Each of a gripper's two jaws carries a finger and slides 13 mm outward; 3,000 are made a year. Measured from the gripper's centre and housing face, closed: the channel is 21 mm wide and 23.3 mm deep, with grooves on each side at depths 8.4, 14.1 and 19.8 mm, 4.5 mm wide and deep, flanks 15°. A cover lies over the jaw at depth 1.2 mm, out to 21.75 mm. A wedge drives it through a slanted hook at 40° to the vertical, 16.5 mm wide and 5 mm thick on a 7 mm web, pressing with up to 1,520 N; the wedge must drop in from above. Its top lies at depth 17.2 mm, where the hook's outer face is 18.3 mm out; the hook is 9 mm high, the lowest 1 mm a lead-in, and leans inward toward the top. The finger sits 1 mm above the housing, on M6 screws and 10 mm sleeves at 30 and 54 mm, and may pull with 2,800 N. A 10 mm wide switch cam adjusts along the underside on its spindle, an M2.5 x 25 screw. The retainer, a 15 x 6 x 4.5 mm strap clamp with an M2 lock screw, stands with its heel in the jaw's outer end and holds the spindle's head. The housing ends at 75.5 mm.

Sliding contact on every working face calls for a hard skin over a tough core, so I take 16MnCr5: milled soft, case-hardened, then ground. The jaw runs from 0.5 to 62 mm, which keeps it inside the housing when open. Its six ribs leave 1.3 mm between their roots for the grinding wheel.

The T-slot is 17 mm wide with an 8.25 mm neck. Its two lips are 5.2 mm thick but taper toward the inner end, where they take 760 N each when open, at a lever of 2.6 mm. Over the 6.8 mm then engaged, at an effective (root-mean-square) 3.7 mm, that gives 760 x 2.6 / (6.8 x 3.7² / 6) = 127 MPa, before notch effects. An upright, chamfered mouth at the inner end lets the hook in from above.

Inboard of 22.2 mm the top steps down to pass 0.25 mm under the cover. The cam gets a 10.3 mm wide slot from below, open at the outer end, where its screw can be reached.

The model, in build123d:

```python
"""Base jaw. The right jaw, as it lies when closed."""

from math import cos, radians, sin, sqrt, tan
from build123d import *

LEAD = 0.3  # chamfer at the mouths of holes
DRILL_POINT, JIG_POINT = 140, 118
G_EIGHTH = 9.728  # ISO 228 G1/8
THREADS = {2: (0.4, 1.6), 2.5: (0.45, 2.05), 3: (0.5, 2.5), 4: (0.7, 3.3), 5: (0.8, 4.2), 6: (1, 5), 8: (1.25, 6.8), G_EIGHTH: (0.907, 8.8)}
CHANNEL_WIDTH, CHANNEL_Z = 21, -23.3
RIB_COUNT, RIB_PITCH, FIRST_RIB_Z, GROOVE_MOUTH = 3, 5.7, -8.4, 4.5
GROOVE_DEPTH, FLANK_ANGLE = 4.5, 15
RIB_LEVELS = [FIRST_RIB_Z - k * RIB_PITCH for k in range(RIB_COUNT)]
FLANK_PLAY, SIDE_PLAY, TIP_PLAY = 0.03, 0.15, 0.25  # before the housing's anodising takes 0.012 of each
RIB_GAP = 1.3  # between the ribs' roots, where the grinding wheel runs out
WEDGE_ANGLE = 40
WEDGE_Z = -17.2
WEDGE_LENGTH = 49
WEDGE_WIDTH = 16.5
WEB_WIDTH = 7
CORE_FACE, PULL_FACE, PUSH_FACE = 3.5, 9, 14  # square to the slides, from the middle of the wedge's top
SLIDE_PLAY, WEDGE_ROOM = 0.03, 0.25  # on the working faces, and on the others
HOOK_R, RIB_LEAD = 0.5, 1  # at the hooks' roots, and on the ribs' inner ends
T_SLOT_R = 0.6
MOUTH_X, MOUTH_Z, MOUTH_R, MOUTH_LEAD = 7.5, -4.5, 1.3, 0.4  # a T-slot's upright mouth, which takes its hook straight from above
SLOT_WIDTH, NECK_WIDTH = WEDGE_WIDTH + 2 * WEDGE_ROOM, WEB_WIDTH + 2 * HOOK_R + WEDGE_ROOM
PLATE_Z = -1.2
JAW_INNER, PAD_INNER, JAW_OUTER, PAD_Z, PAD_CHAMFER = 0.5, 22.2, 62, 1, 0.4
JAW_WIDTH, JAW_TOP_Z, JAW_BOTTOM_Z = CHANNEL_WIDTH - 2 * SIDE_PLAY, PLATE_Z - TIP_PLAY, CHANNEL_Z + TIP_PLAY
RIB_TIP = CHANNEL_WIDTH / 2 + GROOVE_DEPTH - TIP_PLAY
FINGER_X, FINGER_PITCH, FINGER_SEAT = 30, 24, (10, 4)  # 10 H7 seats for the fingers' centring sleeves
FINGER_HOLES = [(FINGER_X, 0), (FINGER_X + FINGER_PITCH, 0)]
FINGER_THREAD = (6, 12, 13.5)
SENSOR_Z = -23.8
CAM_Z, TARGET_GAP, CAM_ROOM = -17.5, 1, 0.3
CAM_WIDTH = 10
CAM_HEIGHT = 8
NUT_WIDTH = 5
NUT_HEIGHT = 5
NUT_Y = (NUT_WIDTH - CAM_WIDTH) / 2
TARGET_DROP = CAM_Z - SENSOR_Z - TARGET_GAP
SPINDLE_Y = -2.75
SPINDLE_LENGTH = 25
LOCK_Y = 2.75
LOCK_THREAD = (2, 4, 5)
RETAINER_LENGTH, RETAINER_WIDTH, RETAINER_HEIGHT, RETAINER_R = 4.5, 15, 6, 1.5
HEEL_WIDTH, TOE_ROOM = 2.5, 0.7
RETAINER_X = JAW_OUTER - RETAINER_LENGTH
RETAINER_POCKET = (RETAINER_WIDTH + CAM_ROOM, RETAINER_HEIGHT + CAM_ROOM, RETAINER_R + CAM_ROOM / 2)
CAM_SLOT_X, CAM_SLOT_R = 34, 1.3
CAM_SLOT_WIDTH, CAM_SLOT_DEPTH = CAM_WIDTH + CAM_ROOM, CAM_Z + RETAINER_POCKET[1] / 2 - JAW_BOTTOM_Z
NUT_SLOT_WIDTH, LEDGE_DEPTH = NUT_WIDTH + CAM_ROOM, CAM_Z - TARGET_DROP + CAM_HEIGHT - NUT_HEIGHT - JAW_BOTTOM_Z
SPINDLE_TIP_D = 2
SPINDLE_SEAT_D = 2.7
SPINDLE_SEAT_DEPTH = CAM_SLOT_X + SPINDLE_LENGTH - RETAINER_X - (SPINDLE_SEAT_D - SPINDLE_TIP_D) / 2 / tan(radians(JIG_POINT / 2))
HANGING = (Align.CENTER, Align.CENTER, Align.MAX)
STANDING = (Align.CENTER, Align.CENTER, Align.MIN)


def facing(normal, points):
    """Places on a face that looks along the normal."""
    return [Plane(origin=point, z_dir=normal).location for point in points]


def from_top(z, points):
    return facing((0, 0, 1), [(x, y, z) for x, y in points])


def point_length(d, angle=DRILL_POINT):
    return d / 2 / tan(radians(angle / 2))


def cut_round(places, profile):
    """Cuts a round hole of (radius, depth) points at each place."""
    with BuildPart(mode=Mode.PRIVATE) as cutter:
        with BuildSketch(Plane.XZ):
            Polygon((0, 0), *[(r, -depth) for r, depth in profile], align=None)
        revolve(axis=Axis.Z)
    with Locations(*places):
        add(cutter.part, mode=Mode.SUBTRACT)


def mouth(d, lead):
    return [(d / 2 + lead, 0), (d / 2, lead)] if lead else [(d / 2, 0)]


def counterbore(places, d, depth, lead=LEAD):
    cut_round(places, [*mouth(d, lead), (d / 2, depth), (0, depth)])


def drilled(places, d, depth, lead=0, point=DRILL_POINT):
    cut_round(places, [*mouth(d, lead), (d / 2, depth), (0, depth + point_length(d, point))])


def tapped(places, d, thread_depth, depth, lead=0):
    core = THREADS[d][1]
    cut_round(places, [*mouth(d, lead), (d / 2, thread_depth), (core / 2, thread_depth), (core / 2, depth), (0, depth + point_length(core))])


def rib_half(y, play=0):
    """Half the height of a guide groove at y, or of a rib with that play on its flanks."""
    return GROOVE_MOUTH / 2 - (y - CHANNEL_WIDTH / 2) * tan(radians(FLANK_ANGLE)) - play / cos(radians(FLANK_ANGLE))


RIB_ROOT_HALF = (RIB_PITCH - RIB_GAP) / 2
RUNOUT_Y = (rib_half(0, FLANK_PLAY) - RIB_ROOT_HALF) / tan(radians(FLANK_ANGLE))
RIB_FLANK = [(JAW_WIDTH / 2, RIB_ROOT_HALF), *[(y, rib_half(y, FLANK_PLAY)) for y in (RUNOUT_Y, RIB_TIP)]]


def guide_outline(flank, top, bottom):
    """The (y, z) corners of the channel or of a jaw, with three teeth a side."""
    root = flank[0][0]
    side = [(root, top)]
    for z in RIB_LEVELS:
        side += [(y, z + half) for y, half in flank] + [(y, z - half) for y, half in reversed(flank)]
    side.append((root, bottom))
    return [(-y, z) for y, z in side] + side[::-1]


def slide_plane(z, side=1, x=0, angle=WEDGE_ANGLE):
    """The section square to a slide: x runs outward across the slanted faces."""
    a = radians(angle)
    return Plane(origin=(side * x, 0, z), x_dir=(side * cos(a), 0, sin(a)), z_dir=(side * sin(a), 0, -cos(a)))


with BuildPart() as jaw:
    # Ribbed bar, stepped down to pass under the cover plate
    with BuildSketch(Plane.YZ.offset(JAW_INNER)):
        Polygon(*guide_outline(RIB_FLANK, PAD_Z, JAW_BOTTOM_Z), align=None)
    extrude(amount=JAW_OUTER - JAW_INNER)
    with Locations((0, 0, JAW_TOP_Z)):
        Box(2 * PAD_INNER, CHANNEL_WIDTH, PAD_Z - JAW_TOP_Z, align=STANDING, mode=Mode.SUBTRACT)
    chamfer(jaw.faces().sort_by(Axis.Z)[-1].edges(), PAD_CHAMFER)
    with Locations((JAW_INNER, -RIB_TIP), (JAW_INNER, RIB_TIP)):
        Box(RIB_LEAD * sqrt(2), RIB_LEAD * sqrt(2), -CHANNEL_Z, rotation=(0, 0, 45), align=HANGING, mode=Mode.SUBTRACT)
    # Slanted T-slot between two cheeks
    with BuildSketch(slide_plane(WEDGE_Z)):
        for start, end, width in ((-PUSH_FACE, CORE_FACE + WEDGE_ROOM, SLOT_WIDTH), (CORE_FACE, PULL_FACE, NECK_WIDTH)):
            with Locations(((start + end) / 2, 0)):
                Rectangle(end - start, width)
        with Locations(((PULL_FACE + PUSH_FACE) / 2, 0)):
            RectangleRounded(PUSH_FACE - PULL_FACE + 2 * SLIDE_PLAY, SLOT_WIDTH, T_SLOT_R)
    extrude(amount=WEDGE_LENGTH, both=True, mode=Mode.SUBTRACT)
    # Its mouth, with a chamfered rim
    with BuildSketch(Plane.XY.offset(JAW_TOP_Z)):
        RectangleRounded(2 * MOUTH_X, SLOT_WIDTH, MOUTH_R)
    extrude(amount=MOUTH_Z - JAW_TOP_Z, mode=Mode.SUBTRACT)
    with BuildSketch(Plane.XY.offset(JAW_TOP_Z)):
        RectangleRounded(2 * (MOUTH_X + MOUTH_LEAD), SLOT_WIDTH + 2 * MOUTH_LEAD, MOUTH_R + MOUTH_LEAD)
    extrude(amount=-2 * MOUTH_LEAD, taper=45, mode=Mode.SUBTRACT)
    # Finger seats and threads
    tapped(from_top(PAD_Z, FINGER_HOLES), *FINGER_THREAD)
    counterbore(from_top(PAD_Z, FINGER_HOLES), *FINGER_SEAT)
    # The switch cam's slot, wide for the target and deep for the nut, and the spindle's seat
    for y, width, depth in ((0, CAM_SLOT_WIDTH, LEDGE_DEPTH), (NUT_Y, NUT_SLOT_WIDTH, CAM_SLOT_DEPTH)):
        with BuildSketch(Plane.XY.offset(JAW_BOTTOM_Z)):
            with Locations((JAW_OUTER, y)):
                RectangleRounded(2 * (JAW_OUTER - CAM_SLOT_X), width, CAM_SLOT_R)
        extrude(amount=depth, mode=Mode.SUBTRACT)
    drilled(facing((1, 0, 0), [(CAM_SLOT_X + LEAD, SPINDLE_Y, CAM_Z)]), SPINDLE_SEAT_D, SPINDLE_SEAT_DEPTH + LEAD, point=JIG_POINT)
    # The retainer's pocket with the lock screw's thread and a lead-in: its floor carries the heel, and lies clear of the rest
    with BuildSketch(Plane.YZ.offset(RETAINER_X)):
        with Locations((0, CAM_Z)):
            RectangleRounded(*RETAINER_POCKET)
    extrude(amount=RETAINER_LENGTH, mode=Mode.SUBTRACT)
    with BuildSketch(Plane.YZ.offset(RETAINER_X)):
        with Locations((-HEEL_WIDTH / 2, CAM_Z)):
            RectangleRounded(RETAINER_POCKET[0] - HEEL_WIDTH, *RETAINER_POCKET[1:])
    extrude(amount=-TOE_ROOM, mode=Mode.SUBTRACT)
    tapped(facing((1, 0, 0), [(RETAINER_X - TOE_ROOM, LOCK_Y, CAM_Z)]), *LOCK_THREAD)
    with BuildSketch(Plane.YZ.offset(JAW_OUTER)):
        with Locations((0, CAM_Z)):
            RectangleRounded(*RETAINER_POCKET)
        offset(amount=LEAD)
    extrude(amount=-2 * LEAD, taper=45, mode=Mode.SUBTRACT)

result = jaw.part
```
